- Hangs a spring balancer inside a robot's lower arm.
- Sits in a blind hole, 25 mm across and 155 mm deep, reamed from the arm's outer face. A screwed plate shuts the mouth.
- From that face: solid iron to 71 mm, a 44 mm gap, then iron again to the bottom.
- In the middle of the gap, 93 mm deep, the balancer's eye turns on a sealed plain bush, 25 mm bore and 40 mm long, that gets no grease.
- The eye pulls with up to 24 kN across the pin and swings slowly a few degrees.
- It must come out again from the outer face, the only side that can be reached.
- Even with the arm upright the springs pull 14 kN. Before the pin goes in or out, a nut on the balancer's rod is run down to the foot of the spring can, where it holds them.
- 300 a year.

A plain cylinder does the whole job: the blind hole and the plate keep it in place, so it needs no head or groove.

It is 24.96 mm across, which slides into the reamed hole by hand, and 154.6 mm long, which leaves 0.2 mm at each end under the plate. In double shear it carries 12,000 / 489 = 25 MPa. Bending across the gap is 12 kN × 12 mm = 144 N m, or about 94 MPa.

The dry bush lives on the pin's surface, so the pin is turned from 16MnCr5, case-hardened and ground. Its pressure there is 24,000 / (25 × 40) = 24 MPa.

Nothing can push the pin out from behind. The outer end therefore has an M10 thread, 15 mm deep, for a puller. It is used only once the nut holds the springs, or the eye flies off the pin's end with 14 kN behind it. The thread is left soft, as a hardened one could chip.

The part in build123d (millimetres):

```python
"""Pivot pin."""

import math
from typing import NamedTuple
from build123d import *

CUT = Mode.SUBTRACT
BREAK = 0.5
PLAY = 0.04
DRILL_POINT, DRILLED_TO = 118, 21  # degrees; bores up to this are drilled, and keep their edges
PITCH = {3: 0.5, 4: 0.7, 5: 0.8, 6: 1, 8: 1.25, 10: 1.5, 12: 1.75, 16: 2, 20: 2.5}


class Holes(NamedTuple):
    """Equal holes in one face, whose normal points out of the metal."""

    face: Plane
    spots: list
    d: float
    depth: float
    kind: str = "drill"  # drill, tap or ream
    through: bool = False
    sink: tuple = (0, 0)  # counterbore: diameter, depth
    pitch: float = 0
    beyond: float = 1.5  # drilled beyond a reamer's end
    gallery: float = 0  # the drill runs on to this depth

    @property
    def drill(self):
        return round(self.d - self.pitch + 1e-6, 1) if self.kind == "tap" else round(2 * self.d - 1) / 2 if self.kind == "ream" else self.d

    @property
    def drill_depth(self):
        return self.gallery or self.depth + (0 if self.through else {"tap": 2 * self.pitch, "ream": self.beyond, "drill": 0}[self.kind])

    @property
    def point(self):
        return self.drill / 2 / math.tan(math.radians(DRILL_POINT / 2))

    @property
    def places(self):
        return [self.face.location * Pos(u, v) for u, v in self.spots]


def back(face, by=0):
    """The face that lies on this one, or by further along its normal, and looks the other way."""
    return Plane(face.origin + face.z_dir * by, x_dir=face.x_dir, z_dir=-face.z_dir)


def tapped(face, spots, m, depth, through=False):
    return Holes(face, spots, m, depth, "tap", through, pitch=PITCH[m])


HERE = [(0, 0)]
EYE_GAP = 45
PIN_D = 25
PIN_DEPTH = 155
ANCHOR_T = 20


class Turned(NamedTuple):
    """A turned piece along z from start: steps of (diameter, end), outside and inside; grooves outside and recesses inside of (diameter, from, to)."""

    start: float
    outside: list
    inside: list = []
    grooves: list = []
    nose: float = 0  # rounds the far end
    recesses: list = []


PIN_FLOAT = 0.2  # at each end, under its keeper
ANCHOR_PIN, PIVOT_PIN = (Turned(PIN_FLOAT, [(PIN_D - PLAY, room - PIN_FLOAT)]) for room in (EYE_GAP + 2 * ANCHOR_T, PIN_DEPTH))
PULLER_THREAD = tapped(back(Plane.XY, PIN_FLOAT), HERE, 10, 15)


def turn(points, at=Plane.XY, mode=Mode.ADD):
    """Revolves (radius, z) about the plane's normal. A third size rounds that corner."""
    with BuildSketch(Plane(at.origin, x_dir=at.x_dir, z_dir=-at.y_dir)) as half:
        Polygon(*anticlockwise([point[:2] for point in points]), align=None)
        for r, z, *blend in points:
            if blend:
                fillet(half.vertices().sort_by_distance((r, z, 0))[0], *blend)
    revolve(half.sketch, Axis(at.origin, at.z_dir), mode=mode)


def anticlockwise(points):
    points = [p for p, q in zip(points, [*points[1:], points[0]]) if math.dist(p, q) > 1e-6]
    return points if sum(p[0] * q[1] - p[1] * q[0] for p, q in zip(points, [*points[1:], points[0]])) > 0 else points[::-1]


def disc(d, at, z0, z1, mode=Mode.ADD, inner=0):
    turn([(inner / 2, z0), (d / 2, z0), (d / 2, z1), (inner / 2, z1)], at, mode)


def spun(points):
    with BuildPart() as tool:
        turn(points)
    return tool.part


def drill(*sets):
    tools = []
    for holes in sets:
        r, core, (sink_d, sink) = holes.d / 2, holes.drill / 2, holes.sink
        mouth = [(0, 4), (sink_d / 2, 4), (sink_d / 2, -sink), (r, -sink)] if sink else [(0, 4), (r, 4)]
        floor = [(r, -holes.depth - 1), (0, -holes.depth - 1)] if holes.through else [(r, -holes.depth), (core, -holes.depth), (core, -holes.drill_depth), (0, -holes.drill_depth - holes.point)]
        hole = spun(mouth + floor)
        tools += [place * hole for place in holes.places]
    add(tools, mode=CUT)


def stepped(start, steps, inside=False, chamfer=BREAK):
    """(radius, z) along steps of (diameter, end), with the standing corners broken."""
    way, points, z0 = (1 if inside else -1), [], start
    for k, (d, z1) in enumerate(steps):
        r = d / 2
        before, after = (steps[j][0] / 2 if 0 <= j < len(steps) else r + way * 9 for j in (k - 1, k + 1))
        broken = d > DRILLED_TO * inside
        points += [(r + way * chamfer, z0), (r, z0 + chamfer)] if broken and (before - r) * way > chamfer else [(r, z0)]
        points += [(r, z1 - chamfer), (r + way * chamfer, z1)] if broken and (after - r) * way > chamfer else [(r, z1)]
        z0 = z1
    return points


def turned(piece):
    end = piece.outside[-1][1]
    side = stepped(piece.start, piece.outside)
    turn([(0, piece.start), *(side[:-2] + [(piece.outside[-1][0] / 2, end, piece.nose)] if piece.nose else side), (0, end)])
    starts = [piece.start, *(z for d, z in piece.inside)]
    bore = stepped(piece.start, piece.inside, True)
    if piece.inside and all(d for d, z in piece.inside):
        turn([(0, piece.start), *bore, (0, end)], mode=CUT)
    elif piece.inside:
        web = [d for d, z in piece.inside].index(0)
        for side in ([p for p in bore if p[0] and p[1] <= starts[web]], [p for p in bore if p[0] and p[1] >= starts[web + 1]]):
            if side:
                turn([(0, side[0][1]), *side, (0, side[-1][1])], mode=CUT)
    for d, z0, z1 in piece.grooves:
        disc(d + 60, Plane.XY, z0, z1, CUT, d)
    for d, z0, z1 in piece.recesses:
        disc(d, Plane.XY, z0, z1, CUT)


def plain_turned(piece, *holes):
    with BuildPart() as part:
        turned(piece)
        if holes:
            drill(*holes)
    return part.part


result = plain_turned(PIVOT_PIN, PULLER_THREAD)
```
